Front door of a wheeled cabinet, 513 mm wide, that houses a laser source above a chiller. x is from the cabinet's middle, z from the floor, depths from the front face.

- The floor sheet's top is at z 80, and a fixed front panel begins at z 665. The side panels begin 32 mm deep.
- Two hinges on the outside of the right flank have M4 threads 20 mm deep, at z 141.5, 169.5, 571.5 and 599.5.
- Handle with M4 threads at x −214, z 325.5 and 418.5.
- A magnetic catch, 40 N, sits behind the door at x −222, z 88.
- The source's three lamps, 7 mm across, must be visible. They are at x −150, −128 and −106, z 592.5.
- Handles of the rack units reach forward to 8 mm deep.
- An earth stud is welded on.
- 200 a year.

The catch needs a door that a magnet holds, and the stud needs one that can be welded, so it is steel: DC01 sheet, 1.5 mm thick.

A flat sheet of this size would flap. Both long sides are bent back by 30 mm, which stiffens the door over its height and gives the hinges a flank to sit on. The bends have an inner radius of 12 mm. The returns end 2 mm short of the side panels. From z 82 to 663 the door keeps 2 mm of gap above and below.

The window is 236 × 96 mm and lies in front of the lamps, at x −180 to 56. They take up x −153.5 to −102.5, so a window that began at x −20 would miss even the nearest by 82.5 mm.

The 3 mm pane glued behind it ends 4.5 mm deep, 3.5 short of the rack handles. It is specified in white acrylic so far, which would hide the lamps. The pane's designer is asked to change it to clear, and to place it at x −190 to 66, so that it laps the window by 10 mm at each side.

Window and screw holes are cut by laser while the sheet is flat. Two bends finish it.

The model, in CadQuery:

```python
"""Door."""

import cadquery as cq

CLEAR = {3: 3.4, 4: 4.5, 5: 5.5, 6: 6.6, 8: 9, 10: 11, 12: 13.5, 16: 18}
CAB_HALF = 256.5
SKIN_T = 1.5
FRAME_T = 3
FLOOR_Z = 80
DECK_Z = 664
DOOR_DEPTH = 30
CORNER_R = 12
POST_MIDDLE = (FLOOR_Z + DECK_Z - FRAME_T) / 2
DOOR_WINDOW = ((-180, 56), (547, 643))  # in front of the source's lamps
HANDLE_AT = (-214, 372)
HINGES_Z = (POST_MIDDLE - 215, POST_MIDDLE + 215)
HINGE_HOLES = (-14, 14)
LEAF_HOLES = {1: 16, -1: 11}  # from the hinge's pin, on the cabinet and on the door
HINGE_AT = (CAB_HALF + 4.5, DOOR_DEPTH + 1)


def pull_screws(length, centre=(0, 0)):
    return [(centre[0], centre[1] + v) for v in (6 - length / 2, length / 2 - 6)]


INNER_HALF = CAB_HALF - SKIN_T


def hinge_screws(side):
    return [(HINGE_AT[1] + side * LEAF_HOLES[side], z + dz) for z in HINGES_Z for dz in HINGE_HOLES]


def front_block(half, front, r):
    """A block as high as the door, open to the back at DOOR_DEPTH, with its front corners rounded."""
    return (
        cq.Workplane("XY", origin=(0, front, FLOOR_Z + 2))
        .box(2 * half, DOOR_DEPTH - front, DECK_Z - FLOOR_Z - 3, centered=(True, False, False))
        .edges("|Z and <Y")
        .fillet(r)
    )


(u0, u1), (v0, v1) = DOOR_WINDOW
window = (
    cq.Workplane("XZ", origin=((u0 + u1) / 2, 0, (v0 + v1) / 2))
    .rect(u1 - u0, v1 - v0)
    .extrude(-SKIN_T)
    .edges("|Y")
    .fillet(3)
)
handle_holes = (
    cq.Workplane("XZ")
    .pushPoints(pull_screws(105, HANDLE_AT))
    .circle(CLEAR[4] / 2)
    .extrude(-SKIN_T)
)
hinge_holes = (
    cq.Workplane("YZ", origin=(INNER_HALF, 0, 0))
    .pushPoints(hinge_screws(-1))
    .circle(CLEAR[4] / 2)
    .extrude(SKIN_T)
)

door = (
    front_block(CAB_HALF, 0, CORNER_R + SKIN_T)
    .cut(front_block(INNER_HALF, SKIN_T, CORNER_R))
    .cut(window)
    .cut(handle_holes)
    .cut(hinge_holes)
)

result = door
```
